The tilting axis of a robot's wrist needs its first gear, 1,500 a year. It's driven by a right-angle gearbox with a hollow shaft: outside 60 mm, bore 40 mm, 51 mm deep, keyway 12 mm wide and 3.3 mm deep. Take that shaft's end as datum.

The gear drives an idler at half speed on an axis 84 mm away. The idler has 28 teeth of module 4, pressure angle 25 degrees, profile shift -0.1, and lies from 1 to 32 mm. Torque is 298 N m rated and 765 N m peak, both ways. The gearbox shaft bears only 6 kN sideways, or 12 kN in an emergency stop, so a roller bearing NJ205, 25 × 52 × 15 mm, waits in a bridge at 32.3 to 47.3 mm. It all runs in oil.

Half speed at 84 mm asks for 14 teeth. With 25 degrees they come out whole; at 20 degrees and the same shift of 0.1 they would be undercut. The teeth are 31 mm wide, hobbed in 16MnCr5, case-hardened and then ground on the flanks, for a rated tooth force of 298 / 0.028 / cos 25° = 11.7 kN.

That is nearly twice what the gearbox shaft may carry, so gear, shank and a 25 mm journal are one piece, held at both ends. The outer bearing takes roughly 60% by my estimate and leaves the gearbox under 5 kN. At the peak the tooth force is 30.1 kN and the gearbox gets about 12 kN, all that it may take in an emergency stop. In ordinary moves that is twice its limit, so there the 765 N m is missed. The robot's controller must hold such moves below 380 N m here, which keeps the gearbox to 6 kN; the full peak in every move needs a gearbox that bears 12 kN all the time.

The shank is ground to 40.04 mm and shrunk into the hollow shaft over 49 mm. With a friction of 0.12, and the keyway taken off, that grip holds about 760 N m, close to the peak. A key seat 12 mm wide and 5 mm deep backs it up. Pressing the shank home would put some 38 kN on the gearbox's bearings, as the bore is blind. So the pinion is chilled in liquid nitrogen, which takes about 0.07 mm off the shank, and slid in. A collar of 33 mm, 1.3 mm long, sets the bearing's inner ring clear of the teeth.

CAD program (CadQuery, mm):

```python
"""Pinion 5. Its axis is z, which points out of the gearbox; the hollow shaft's end, the datum, lies at z = 129."""

from math import acos, cos, pi, radians, sin, tan
import cadquery as cq

PRESS = 0.04  # interference of pressed pins and bushes
EDGE = 0.5  # chamfer of the outer corners

# the bearing's inner ring
BEARING_D, BEARING_WIDE, SHAFT_FIT = 25, 15, 0.012  # SHAFT_FIT: the mean interference

# the teeth
MODULE, COUNT, SHIFT, ANGLE = 4, 14, 0.1, radians(25)
Z0, Z1 = 129, 160
IDLER_Z1 = 161
BRIDGE_UNDER = IDLER_Z1 + 0.3
BACKLASH = 0.03  # off the thickness of each tooth, here and on the idler: 0.06 of play between them

# DIN 6885 A; the key lies on +x, with its middle at z
KEY_WIDE, KEY_LONG, KEY_SUNK, KEY_SHAFT, KEY_Z = 12, 36, 5, 40, 104

START = 80
END = BRIDGE_UNDER + BEARING_WIDE
shaft_r = (40 + PRESS) / 2
tip_r = MODULE * (COUNT + 2 + 2 * SHIFT) / 2
collar_r = 33 / 2
journal_r = (BEARING_D + SHAFT_FIT) / 2


def polar(r, angle):
    return r * cos(angle), r * sin(angle)


def tooth_gap():
    """An involute gap, centred on +x."""
    pitch_r = MODULE * COUNT / 2
    base, root, top = pitch_r * cos(ANGLE), pitch_r + MODULE * (SHIFT - 1.25), tip_r + 0.1
    half = (MODULE * (pi / 2 + 2 * SHIFT * tan(ANGLE)) - BACKLASH) / (2 * pitch_r) + tan(ANGLE) - ANGLE
    radii = [base + (top - base) * (k / 5) ** 1.5 for k in range(6)]
    flank = [(r, pi / COUNT - half + tan(acos(base / r)) - acos(base / r)) for r in radii]
    left, right = [[polar(r, side * a) for r, a in flank] for side in (-1, 1)]
    root_angle = 0.55 * flank[0][1]
    return (
        cq.Workplane("XY", origin=(0, 0, Z0))
        .moveTo(*left[0])
        .spline(left[1:], includeCurrent=True)
        .lineTo(top + 1, 0)
        .lineTo(*right[-1])
        .spline(right[-2::-1], includeCurrent=True)
        .lineTo(*polar(root, root_angle))
        .lineTo(*polar(root, -root_angle))
        .close()
        .extrude(Z1 - Z0)
    )


# the turned blank, as points (r, z)
pinion = (
    cq.Workplane("XZ")
    .polyline([
        (0, START),
        (shaft_r - EDGE, START),
        (shaft_r, START + EDGE),
        (shaft_r, Z0),
        (tip_r - EDGE, Z0),
        (tip_r, Z0 + EDGE),
        (tip_r, Z1 - EDGE),
        (tip_r - EDGE, Z1),
        (collar_r, Z1),
        (collar_r, BRIDGE_UNDER - EDGE),
        (collar_r - EDGE, BRIDGE_UNDER),
        (journal_r, BRIDGE_UNDER),
        (journal_r, END - EDGE),
        (journal_r - EDGE, END),
        (0, END),
    ])
    .close()
    .revolve(360, (0, 0, 0), (0, 1, 0))
)

keyseat = (
    cq.Workplane("YZ", origin=(KEY_SHAFT / 2 - KEY_SUNK, 0, KEY_Z))
    .slot2D(KEY_LONG, KEY_WIDE, 90)
    .extrude(KEY_SUNK + 1)
)
pinion = pinion.cut(keyseat)

# a tooth stands on +x
gap = tooth_gap()
for k in range(COUNT):
    pinion = pinion.cut(gap.rotate((0, 0, 0), (0, 0, 1), 360 * (k + 0.5) / COUNT))

result = pinion
```
